Each front wheel of the sweeper steers on an upright pin. The pin is fixed in a fork of the axle, and a steel block that carries the wheel turns round it. We need the bearing for one end of that block; the same piece serves top and bottom.

The pin measures 19.95 mm. The block is 72 mm high with a 25.0 mm bore right through, and the fork's inner faces are 80 mm apart. The block turns up to 42° each way. It must not drop or rattle, so leave less than 1 mm of play up and down in all.

The wheel stands 95 mm to the side of the pin. It carries 1.6 kN at rest and 4.8 kN in a jolt, and that load also passes upward into the fork. Mud and water get in. 400 a year.

Slow, heavily loaded turning in dirt suits a plain bush. I turn it from phosphor bronze, with a collar so that one piece takes both the side load and the upward push.

The body is 25.08 mm in diameter and 25 mm long, pressed into the block. Its bore is made 20.10 mm and closes by roughly the interference, which leaves about 0.07 mm round the pin.

In a jolt the offset wheel makes 456 N m. The two bushes' middles are 47 mm apart, so each carries 9.7 kN, or 19 MPa on 20 × 25 mm.

The collar is 38 mm across and 3.7 mm thick. Two collars and the block make 79.4 mm, so 0.6 mm of play remains in the fork. The jolt presses on the collar with about 6 MPa.

A tapered end leads the bush into its bore.

Bronze needs grease here, and a plain bush in a plain block lets none in. So I ask the block's designer for an M6 grease nipple at mid-height in its front, drilled through to the bore. At 25 mm long, the two bushes leave 22 mm between them, which holds the grease, and each greasing pushes dirt out along the pin and past the collars. It is done with the wheel jacked up: on the ground the load shuts the upper collar, and most of the grease would leave by the lower one.

The model, in OpenSCAD:

```openscad
// Kingpin bush.

$fn = 96;

// Corners (r, z) revolved about z.
rotate_extrude()
    polygon([
        [10.5, -3.7],
        [19, -3.7],
        [19, 0],
        [12.54, 0],
        [12.54, 24],
        [12, 25],
        [10.5, 25],
        [10.05, 24.5],
        [10.05, -3.2]
    ]);
```
